A steel rod across a toy robot's pelvis links the two legs, so that one swings back as the other goes forward. Your part carries the rod at its middle and lets it turn about an upright axis by 6° each way, once or twice a second, dry.

Take the crossing of rod and upright axis as datum. The pelvis halves close round your part with 7.15 mm bores, from 4.5 to 2.5 below the datum and from 2.75 to 4.8 above it; there is free room to 5.5 above. The part also rises and falls by 0.35 mm.

The rod is 4 mm thick and 46 long, with ends chamfered by 0.5, and must stay centred. It has a collar 4.8 wide and 1.2 long, whose inner face is 2.9 from the upright axis. When a child shoves both feet the same way, each end of the rod is pushed with 192 N. Yearly need: 200,000.

Acetal slides dry on the pelvis's plastic and can be moulded to size in one shot, so the part is a plain barrel, 7 mm thick, with 0.15 of play in its bores. It runs from 4.3 below the datum to 4.8 above, through both bearings.

In the worst shove the barrel carries 2 × 192 = 384 N. Two bearings share it. The lower one has the least grip, 1.25 mm when the barrel has risen, so it sees 192 / (7 × 1.25) = 22 MPa, which acetal bears.

The cross bore is 3.92 for the 4 mm rod, a 2% press fit. A flat-bottomed seat, 5.2 wide and 2.9 from the axis, stops the collar, so that the rod is centred by pressing it home, without a gauge. The barrel is only 3.92 wide there, and a 0.3 lead-in would leave the collar a ledge 0.14 wide above and below the bore. That is 1.3 mm², which yields at about 1.3 × 65 = 85 N, so a firm press would sink the collar into it. The rod's chamfered end finds the bore without a lead-in, so the mouth has only a 0.04 bevel, which opens it to the rod's own 4 mm and blunts the barrel's thin edges beside it. The ledge under the collar, outside the rod, is then 0.4 wide and 3.9 mm², which holds 3.9 × 65 = 254 N. The press is set to stop when its force rises by 150 N at the seat. The barrel's ends are chamfered by 0.2.

CAD program (build123d, mm):

```python
"""Rocker sleeve. A barrel that turns about Y."""

import math
from build123d import *

BOSS_DRAFT = 0.6
PRESS = 0.98  # an acetal bore that is pressed on a shaft, as a share of the shaft
LEAD_IN = 0.3  # chamfer on bores, pegs and spigots
PIN_D = 4
ROCKER_COLLAR = (4.8, 1.2)
SLEEVE_D, SLEEVE_ENDS, SLEEVE_SEAT = 7, (-4.3, 4.8), 2.9
CUT = Mode.SUBTRACT


def slope(degrees):
    return math.tan(math.radians(degrees))


def post(at, d, z0, z1, draft=BOSS_DRAFT):
    """A round post of diameter d at z0 that narrows toward z1 by the draft."""
    foot, high = Plane((*at, z0), x_dir=(1, 0, 0), z_dir=(0, 0, z1 - z0)), abs(z1 - z0)
    return Solid.make_cone(d / 2, d / 2 - high * slope(draft), high, foot) if draft else Solid.make_cylinder(d / 2, high, foot)


def turned(profile, at=(0, 0)):
    """A profile of (radius, z) revolved about an axis along Z."""
    face = Face(Wire.make_polygon([(r, 0, z) for r, z in profile]))
    return Solid.revolve(face, 360, Axis.Z).moved(Location((*at, 0)))


def bore(at, d, mouth, end, lead=LEAD_IN):
    """A hole along Z with a lead-in at its mouth."""
    way = math.copysign(1, end - mouth)
    return turned(((0, mouth - 0.1 * way), (d / 2 + lead + 0.1, mouth - 0.1 * way), (d / 2, mouth + way * lead), (d / 2, end), (0, end)), at)


def pin_profile(d, long, steps=(), point=0.2):
    """(radius, z) of a pin with pointed ends; steps: (diameter, from, to) for each seat, collar or head, from below."""
    r = d / 2
    sides = [at for wide, start, end in steps for at in ((wide / 2, start), (wide / 2, end))]
    if steps and steps[-1][2] >= long:
        return [(0, 0), (r - point, 0), (r, point), (r, sides[0][1]), *sides[:-1], (sides[-1][0], long - 0.3), (sides[-1][0] - 0.3, long), (0, long)]
    if steps:
        sides = [(r, sides[0][1]), *sides, (r, sides[-1][1])]
    return [(0, 0), (r - point, 0), (r, point), *sides, (r, long - point), (r - point, long), (0, long)]


def wire_pin(d, long):
    """A round pin with chamfered ends, standing on z = 0."""
    return turned(pin_profile(d, long))


UPRIGHT = Plane((0, 0, 0), x_dir=(1, 0, 0), z_dir=(0, 1, 0))  # draws on X and -Z, and extrudes along Y

low, high = SLEEVE_ENDS
with BuildPart() as sleeve:
    add(UPRIGHT * wire_pin(SLEEVE_D, high - low).moved(Location((0, 0, low))))
    # The bore's mouth opens no wider than the rod, so that the collar keeps a ledge to stop on
    add([post((0, 0), ROCKER_COLLAR[0] + 0.4, SLEEVE_SEAT, SLEEVE_D, 0), bore((0, 0), PRESS * PIN_D, SLEEVE_SEAT, -SLEEVE_D, (1 - PRESS) * PIN_D / 2)], mode=CUT)

result = sleeve.part
```
